A hand lever turns a shaft with a crank at each end, and the cranks stretch two springs. This piece joins one crank to the shaft.

- The shaft is 15 mm in diameter, ground, and ends flush with the crank's outer face. It has a reamed 4 mm cross hole, 6.5 mm inward from the crank's inner face.
- The crank is a 4 mm steel plate with a 19.1 mm hole, joined to this piece for good.
- The shaft's bearing block begins 13.5 mm inward from the crank's inner face and doesn't turn.
- The joint passes 25 N m with no play that can be felt, reversing at each throw, and 800 N across the shaft.
- It must come off the shaft for repair.
- Mud and rain; 3,000 a year.

Between the crank and the fixed block there are 13.5 mm. I use 13 and leave 0.5 mm to run free.

Torque goes through a hardened 4 mm dowel across hub and shaft. It can be driven out for repair, and pressed into a reamed hole it has no play. At the shaft's surface it carries 25 / 0.015 = 1,670 N on each side, or 133 MPa of shear. With a 22 mm outside the hub's wall is 3.5 mm, and the dowel bears on it with 120 MPa, well within S355.

A 19 mm spigot, 4 mm long, enters the crank's plate and centres it for the weld. The bore is 15.04 mm, so the hub slides onto the ground shaft. Spigot and bore are turned in one chucking, which keeps the crank true to the shaft. The weld can draw the spigot's 2 mm wall in by more than the 0.04 mm of play, so the bore is first turned to 14.8 mm and reamed to 15.04 mm after welding. The cross hole is reamed in a jig.

The part in CadQuery (millimetres):

```python
"""Crank hub."""

import cadquery as cq

PRESS = 0.02
SHAFT_D = 15
CRANK_T = 4
CRANK_HUB = (22, 13, 19)
CROSS_PIN = 4
HUB_BORE = SHAFT_D + 0.04


outer, long, spigot = CRANK_HUB
hub = (
    cq.Workplane("XY")
    .circle(outer / 2)
    .extrude(-long)
    .faces(">Z")
    .workplane()
    .circle(spigot / 2)
    .extrude(CRANK_T)
    .faces(">Z")
    .edges()
    .chamfer(0.4)
    .faces(">Z")
    .workplane()
    .hole(HUB_BORE)
)
cross_pin = (
    cq.Workplane("YZ")
    .center(0, -long / 2)
    .circle((CROSS_PIN - PRESS) / 2)
    .extrude(outer, both=True)
)

result = hub.cut(cross_pin)
```
